A small motor must drive a 24-tooth nylon wheel at 24:1 in a floor robot's greased gearbox. The motor's 2.0 mm knurled shaft stands 9.5 mm out of its face, past a boss 1.6 mm high; the wheel, of module 0.5 with straight teeth, a pressure angle of 20° and a 3.6 mm face, has its axis at right angles to the shaft, 8.5 mm to one side and 11.2 mm in front of that face. The motor gives 0.7 mN m at 10,500 rpm and stalls at 3.7 mN m, and 200,000 of these drives are built a year.

A ratio of 24:1 on a 24-tooth wheel means a single-start worm. The wheel's pitch radius is 6 mm, so the 8.5 mm between axes leaves the worm a pitch diameter of 5 mm. Acetal slides well against nylon, and injection moulding forms the thread at once in a mould parted through the axis.

Five turns of 1.57 mm make the thread 7.9 mm long, which covers the mesh on both sides. A plain hub 4.5 mm long reaches back to 0.4 mm from the motor's boss and lengthens the grip on the shaft to 7.5 mm.

The bore is 1.95 mm for a press fit. It has a floor, so the shaft's end sets the worm's position without a gauge, and a 1.2 mm vent lets the trapped air out. At the thread's root 0.9 mm of wall remains round the bore. The free end is chamfered to blunt the thread.

The model, in FreeCAD:

```python
"""Worm."""

import math

import FreeCAD as App
import Part
from FreeCAD import Vector

LEAD = 0.3  # lead-in chamfers
PRESS_BORE = 1.95
VENT_D = 1.2
MODULE = 0.5
PRESSURE_ANGLE = 20
BACKLASH = 0.06
PULLEY_TEETH = 24
WORM_D, WORM_TURNS, WORM_HUB_L = 5, 5, 4.5
WORM_LEAD = math.pi * MODULE
PULLEY_X = MODULE * PULLEY_TEETH / 2
MOTOR_SHAFT_L = 9.5
MOTOR_X = -5.2
SIDES = (-1, 1)


def slope(angle):
    return math.tan(math.radians(angle))


def polar(r, angle):
    return Vector(r * math.cos(math.radians(angle)), r * math.sin(math.radians(angle)), 0)


def turned(profile):
    """A profile of (radius, z) revolved about z."""
    points = [Vector(r, 0, z) for r, z in profile]
    face = Part.Face(Part.makePolygon(points + points[:1]))
    return face.revolve(Vector(0, 0, 0), Vector(0, 0, 1), 360)


def seat_bore(d, mouth, floor, end, bevel):
    """A bore that is pressed on a shaft until the shaft's chamfered end meets its floor; a vent runs on to the end."""
    r = d / 2
    return turned([(0, mouth), (r + LEAD, mouth), (r, mouth + LEAD), (r, floor - bevel), (r - bevel, floor), (VENT_D / 2, floor), (VENT_D / 2, end), (0, end)])


WORM_L = WORM_TURNS * WORM_LEAD
WORM_X = PULLEY_X - 3 * WORM_LEAD  # where the thread starts, on a scale along the shaft with the motor's face at MOTOR_X and the wheel's axis at PULLEY_X


def worm_bore():
    return seat_bore(PRESS_BORE, -WORM_HUB_L, MOTOR_X + MOTOR_SHAFT_L - WORM_X, WORM_L, 0.2)


def make_worm():
    """One start, right-handed. The thread starts at z = 0 with its groove on +x; the motor's face lies at z = -6.5."""
    tip, root = WORM_D / 2 + MODULE, WORM_D / 2 - 1.25 * MODULE
    half = lambda r: 180 * (WORM_LEAD / 2 - 2 * BACKLASH - 2 * (r - WORM_D / 2) * slope(PRESSURE_ANGLE)) / WORM_LEAD
    radii = [root + (tip - root) * k / 8 for k in range(9)]
    flanks = []
    for side in SIDES:
        flank = Part.BSplineCurve()
        flank.interpolate([polar(r, 180 + side * half(r)) for r in radii])
        flanks.append(flank.toShape())
    tip_arc = Part.Arc(polar(tip, 180 - half(tip)), Vector(-tip, 0, 0), polar(tip, 180 + half(tip))).toShape()
    root_arc = Part.Arc(polar(root, 180 - half(root)), Vector(root, 0, 0), polar(root, 180 + half(root))).toShape()
    section = Part.Wire([flanks[0], tip_arc, flanks[1], root_arc])

    # the section climbs the axis and turns with the helix
    axis = Part.Wire([Part.makeLine(Vector(0, 0, 0), Vector(0, 0, WORM_LEAD))])
    sweep = Part.BRepOffsetAPI.MakePipeShell(axis)
    sweep.setAuxiliarySpine(Part.makeHelix(WORM_LEAD, WORM_LEAD, 1), True, 0)
    sweep.add(section)
    sweep.build()
    sweep.makeSolid()
    turn = sweep.shape()

    turns = [turn.translated(Vector(0, 0, k * WORM_LEAD)) for k in range(WORM_TURNS)]
    hub = Part.makeCylinder(tip + 0.1, WORM_HUB_L, Vector(0, 0, -WORM_HUB_L))
    worm = hub.multiFuse(turns)
    # a chamfer blunts the thread's end
    worm = worm.cut(turned([(root - 0.1, WORM_L), (tip + 0.2, WORM_L - 1.4), (tip + 0.2, WORM_L + 1), (root - 0.1, WORM_L + 1)]))
    return worm.cut(worm_bore())


result = make_worm()
Part.show(result)
```
